- Upper plate of a drone's frame, and the seat of its batteries. 150 a year.
- Datum: frame centre, x toward the tail, mm.
- Two soft packs, 190 x 75 x 60, lie lengthwise side by side, centred, on 5 mm foam, with 5 mm foam at their ends. They press down with 96 N in a landing. Straps 20 wide cross at x = ±45.
- Six blocks below, on radii at 30°, 90° and so on. M3 threads lie 16 each side of the radius, at 72 and 92 out (90° and 270°) or 100 and 120 (the rest).
- The 90° and 270° blocks squeeze the plate with up to 510 N.
- M4 posts: (-96, ±88), (104, ±88). M3 sensor screws: (-130, ±55). Antenna jacks, 6.35: (-158, ±55), (130, 45). Socket, 16: (130, -45).
- Pack plugs rise at (124, ±14); other wiring below needs access.

One laser-cut sheet can take every hole, and two bends give it end stops, so no extra brackets are needed. I use 5052-H32 because it bends without cracking at an inside radius equal to its 1.9 mm thickness.

Two windows, 50 x 134, save weight and open the wiring below. Between them a 40 mm bar runs from side block to side block. Taken alone and pinned at its ends, it buckles at about 880 N against the 510 N squeeze. In 1.5 mm sheet it would buckle at about 430 N.

The stops are tongues 56 wide and 20 long, bent up from the notched ends. They lean out 10°, which leads the packs in, and with their foam leave 0.5 mm of play at each end. The tail notch also lets the pack plugs through. Slots 22 x 4 just outside the packs take the straps. Two small ears carry the forward antennas.

The model, in build123d:

```python
"""Battery tray. Its two end stops lean outward and lead the packs in."""

import math
from build123d import *

CLEAR = {2.5: 2.9, 3: 3.4, 4: 4.5, 5: 5.5, 6: 6.5, 12: 12.5, 16: 16.5}


def corners(x, y, at=(0, 0)):
    """Four places, x and y to each side of a centre."""
    return [(at[0] + i * x, at[1] + j * y) for i, j in ((1, 1), (-1, 1), (-1, -1), (1, -1))]


ARMS = [30 + 60 * k for k in range(6)]
SIDE_ARMS = (1, 4)
BLOCK_FEET = 16
BLOCK_SCREW_X = (6, 26)
ROOTS = [66 if k in SIDE_ARMS else 94 for k in range(6)]  # from the centre to each block
PORT_X = -130
WELL_Y = 88
FRONT_WELL_X = -96
REAR_WELL_X = 104
FRONT_WELLS, REAR_WELLS = ([(x, s * WELL_Y) for s in (1, -1)] for x in (FRONT_WELL_X, REAR_WELL_X))
PACK = (190, 75, 60)
PACK_GAP = 0.5
PAD = (10, 56, 5)
TRAY_T, TRAY_NOTCH, STOP_W, STOP_L, STOP_FLARE, STOP_PLAY = 1.9, (89, 31), 56, 20, 10, 0.5
TRAY_EDGE = [(-140, 47), (-140, 63), (-102, 97), (112, 97), (112, 66), (143, 56), (143, TRAY_NOTCH[1])]
TRAY_WINDOWS = [(x, 0, 50, 134) for x in (-45, 45)]
STRAP_X = 45
STRAP_W = 20
STEREO_SCREWS = [(PORT_X, 55), (PORT_X, -55)]
STUBS = [(-158, 55), (130, 45), (-158, -55)]
STUB_EAR = 14
CANOPY_SOCKET = (130, -45)
PACK_SIDE, STOP_PAD_H = PACK[1] + PACK_GAP, STOP_L - PAD[0]
STOP_X = PACK[0] / 2 + STOP_PLAY + PAD[2] / math.cos(math.radians(STOP_FLARE)) - (STOP_PAD_H + PAD[2] * math.tan(math.radians(STOP_FLARE))) * math.sin(math.radians(STOP_FLARE))


def point(place, x=0, y=0, z=0):
    return (place * Pos(x, y, z)).position


def block_holes(arms, along=BLOCK_SCREW_X):
    """Where the screws into these arms' blocks pass the tray."""
    return [tuple(point(Rot(0, 0, ARMS[k]), ROOTS[k] + x, s * BLOCK_FEET))[:2] for k in arms for x in along for s in (1, -1)]


TRAY_SCREWS = block_holes(range(6))


def windows(rows, radius=6):
    for x, y, length, width in rows:
        with Locations((x, y)):
            RectangleRounded(length, width, radius, mode=Mode.SUBTRACT)


def round_holes(*groups):
    for places, d in groups:
        with Locations(places):
            Circle(d / 2, mode=Mode.SUBTRACT)


def tray_floor():
    """The battery tray's flat part, without its two end stops."""
    x, y = TRAY_NOTCH
    half = [(-x, y), *TRAY_EDGE, (x, y)]
    with BuildSketch() as plan:
        Polygon(*reversed(half), *[(u, -v) for u, v in half], align=None)
        fillet([v for v in plan.vertices() if abs(v.X) != x], 5)
        for u, v in STUBS[::2]:
            SlotCenterPoint(((u + PORT_X) / 2, v), (u, v), STUB_EAR)
        windows(TRAY_WINDOWS)
        windows([(u, v, STRAP_W + 2, 4) for u, v in corners(STRAP_X, PACK_SIDE + 1.5)], 1)
        round_holes((FRONT_WELLS + REAR_WELLS, CLEAR[4]), (TRAY_SCREWS + STEREO_SCREWS, CLEAR[3]), (STUBS, CLEAR[6]), ([CANOPY_SOCKET], CLEAR[16]))
    return plan.sketch


def bent_strip(start, corner, length, t, radius, angle=90):
    """The section of a strip whose inside runs along z = 0 from start to corner, and then turns down by angle; it lies above and beyond that line."""
    turn = math.radians(angle)
    along, out = Vector(math.cos(turn), -math.sin(turn)), Vector(math.sin(turn), math.cos(turn))
    inside = Vector(corner, 0)
    outside = inside + Vector(t * math.tan(turn / 2), t)
    with BuildSketch() as section:
        Polygon((start, 0), inside, inside + along * length, inside + along * length + out * t, outside, (start, t), align=None)
        fillet(section.vertices().sort_by_distance(outside)[0], radius + t)
        fillet(section.vertices().sort_by_distance(inside)[0], radius)
    return Plane.XZ * section.sketch


stop = Pos(0, 0, TRAY_T) * Rot(180, 0, 0) * bent_strip(TRAY_NOTCH[0], STOP_X, STOP_L, TRAY_T, TRAY_T, 90 - STOP_FLARE)
with BuildPart() as part:
    extrude(tray_floor(), TRAY_T, dir=(0, 0, 1))
    for angle in (0, 180):
        extrude(Rot(0, 0, angle) * stop, STOP_W / 2, both=True)

result = part.part
```
